Two of these weights, at least 35 kg each, fill the 50 mm gaps beside the middle plate of a crane's sliding ballast. Clamped outside them are its two arms, which slide along the column's flanks with 0.5 mm to spare on each side. Positions are forward and up from the upper of two M16 tie rods; the lower is at (48, −342). A stowed winch head begins 29 mm behind. Its foot plate, 10 mm thick and 80 mm high, centred 104 mm below, reaches 12 mm into the gap; its 60 mm high spigot follows, to 71 mm ahead, 5 mm into the gap. With the ballast pushed in, the column's rear edge runs down vertically to (189, −31), then through (224, −59) to (343, −391), and the boom's heel dips to (100, 39). The tracks' tops lie 570 mm below. People handle it outdoors; 120 a year.

Plain S235 plate is cheap weight, and at 120 a year a flame-cut outline beats a casting pattern. The gap sets the thickness at 50 mm. The slabs also hold the arms apart, and ordinary rolled plate may come nearly 1 mm thin: the arms would then jam on the column. So I order the plate to EN 10029 class C, which has no minus tolerance. It may come up to 2.6 mm thick instead, which adds 2 kg and moves each arm out as far. The guide plates outside the arms leave 4.5 mm, but the lock plunger's nose and a switch stand only 1 and 2 mm off the left arm: I ask the column's designer to have both screwed back to suit at assembly. The front edge follows the column with 9 mm or more to spare, and the underside lies 404 mm below the upper rod, which gives about 40 kg. The top is 35 mm above the rod at the rear, but drops to 14 mm where the boom's heel dips to 39. A pocket opens in the rear edge: 86 mm high for the foot plate, then 62 mm high for the spigot, which rests on the middle plate; its corners, rounded 8 mm, clear the slab's floor by 1.4 mm. I cut the pocket right through the slab, although the head reaches only 12 mm in, because a blind recess would have to be milled. The tie rods get 17.5 mm holes. A flame-cut edge is rough and sharp, so both faces get a 1.5 mm chamfer. That alone would leave five square corners sharp across the thickness: the top of the front edge, and two each at the pocket's mouth and at its step. So the cutting outline rounds them 3 mm.

The part in CadQuery (millimetres):

```python
"""Inner slab.

x points forward and y up, from the floor under the crane's slew axis, with the ballast slid out;
the upper tie rod is at (-730.6, 830.7). z runs through the thickness.
"""

import math
import cadquery as cq


def polar(radius, degrees, centre=(0, 0)):
    return centre[0] + radius * math.cos(math.radians(degrees)), centre[1] + radius * math.sin(math.radians(degrees))


CLEAR = {3: 3.4, 4: 4.5, 5: 5.5, 6: 6.6, 8: 9, 10: 11, 12: 13.5, 16: 17.5, 20: 22}
FLAME_EDGE_BREAK = 1.5
BALLAST_REAR = -760
ARM_LOW = 845
INNER_SLAB_T = 50  # plate to EN 10029 class C: if it were thinner, the arms could jam on the column
BALLAST_FACE = [(-552, ARM_LOW, 3), (-552, 794, 10), (-522, 772, 10), (-470, 617, 20), (-511, 427, 10), (-735, 427, 10), (BALLAST_REAR, 520, 20)]
INNER_CROWN = [(BALLAST_REAR, 866, 10), (-700, 866, 20), (-650, ARM_LOW, 20)]
KNUCKLE_TOP = (-741, 905)
KNUCKLE_LEAN = 8
KNUCKLE_HOLES = (75, 345, 420)  # down from the top of an angled boom section that is stowed on the same tie rods: upper tie rod, its pivot, lower tie rod
TIE_RODS = [polar(KNUCKLE_HOLES[k], KNUCKLE_LEAN - 90, KNUCKLE_TOP) for k in (0, 2)]
HEAD_SPIGOT_Z, HEAD_SPIGOT_L, HEAD_PLATE_T, HEAD_PLATE_H = 727, 90, 10, 80
EXTENSION = (60, 40)


def head_pocket():
    """Corners of the notch in which the stowed head's spigot lies."""
    step, end, plate, low = BALLAST_REAR + HEAD_PLATE_T + 6, BALLAST_REAR + HEAD_PLATE_T + HEAD_SPIGOT_L + 5, HEAD_PLATE_H / 2 + 3, HEAD_SPIGOT_Z - EXTENSION[0] / 2
    top = low + EXTENSION[0] + 2
    return [(BALLAST_REAR, HEAD_SPIGOT_Z - plate, 3), (step, HEAD_SPIGOT_Z - plate, 3), (step, low, 3), (end, low, 3), (end, top, 3), (step, top, 3), (step, HEAD_SPIGOT_Z + plate, 3),
            (BALLAST_REAR, HEAD_SPIGOT_Z + plate, 3)]


def ballast_slab(thickness, back):
    corners = BALLAST_FACE + back
    part = cq.Workplane("XY").polyline([(x, y) for x, y, _ in corners]).close().extrude(thickness)
    for x, y, radius in corners:
        part = part.edges(cq.selectors.NearestToPointSelector((x, y, thickness / 2))).fillet(radius)
    part = part.faces("|Z").edges().chamfer(FLAME_EDGE_BREAK)
    rods = cq.Workplane("XY").pushPoints(TIE_RODS).circle(CLEAR[16] / 2).extrude(thickness)
    return part.cut(rods)


result = ballast_slab(INNER_SLAB_T, head_pocket() + INNER_CROWN)
```
